In a motor's terminal box the fitter hooks the supply's bare earth wire, up to 1.5 mm thick, round an M4 screw, and it must stay trapped there under vibration for years. The screw stands in the middle of a cast pad, 10.4 mm wide and 9 mm long with rounded edges, whose top is 5 mm above the box's floor; a spring washer of 9 mm lies under the screw's head. Design what presses the wire down and keeps it from creeping out sideways, for 3,000 boxes a year.

A plain washer would let the wire squeeze out as the screw turns, and could itself turn with it. A saddle with two legs prevents both, because the legs hug the sides of the pad.

The span between the legs is 11 mm, which gives 0.3 mm of play on each side of the pad's top. They reach 3.5 mm below the saddle's underside. With a 1.5 mm wire in between they still overlap the pad by 2 mm, so the wire cannot pass under them and the saddle cannot turn.

It is 1 mm brass sheet, which conducts well, doesn't rust and bends to a 1 mm inner radius without cracking. A laser cuts the strip with its 4.5 mm hole, and both legs are formed over a mandrel, so no press tool is needed at this number. The 8 mm width stays within the pad's 9 mm.

CAD program (CadQuery, mm):

```python
"""Earth clamp. A saddle that traps the supply's earth wire between screw, pad and legs; its origin lies on its underside."""

import cadquery as cq

THREADS = {3: (0.5, 2.5, 3.4), 4: (0.7, 3.3, 4.5), 6: (1, 5, 6.6), 16: (1.5, 14.5, 16.5), 20: (1.5, 18.5, 20.5)}
SADDLE_T, SADDLE_SPAN, SADDLE_W, SADDLE_LEG, SADDLE_BEND_R = 1, 11, 8, 4.5, 1


def bent_block(width, height, radius):
    """A block standing on the feet of the legs, its two upper long edges rounded."""
    return (
        cq.Workplane("XY", origin=(0, 0, SADDLE_T - SADDLE_LEG))
        .box(width, SADDLE_W, height, centered=(True, True, False))
        .faces(">Z").edges("|Y").fillet(radius)
    )


t, r = SADDLE_T, SADDLE_BEND_R
saddle = (
    bent_block(SADDLE_SPAN + 2 * t, SADDLE_LEG, r + t)
    .cut(bent_block(SADDLE_SPAN, SADDLE_LEG - t, r))
    .faces(">Z").workplane(origin=(0, 0, 0))
    .hole(THREADS[4][2])
)

result = saddle
```
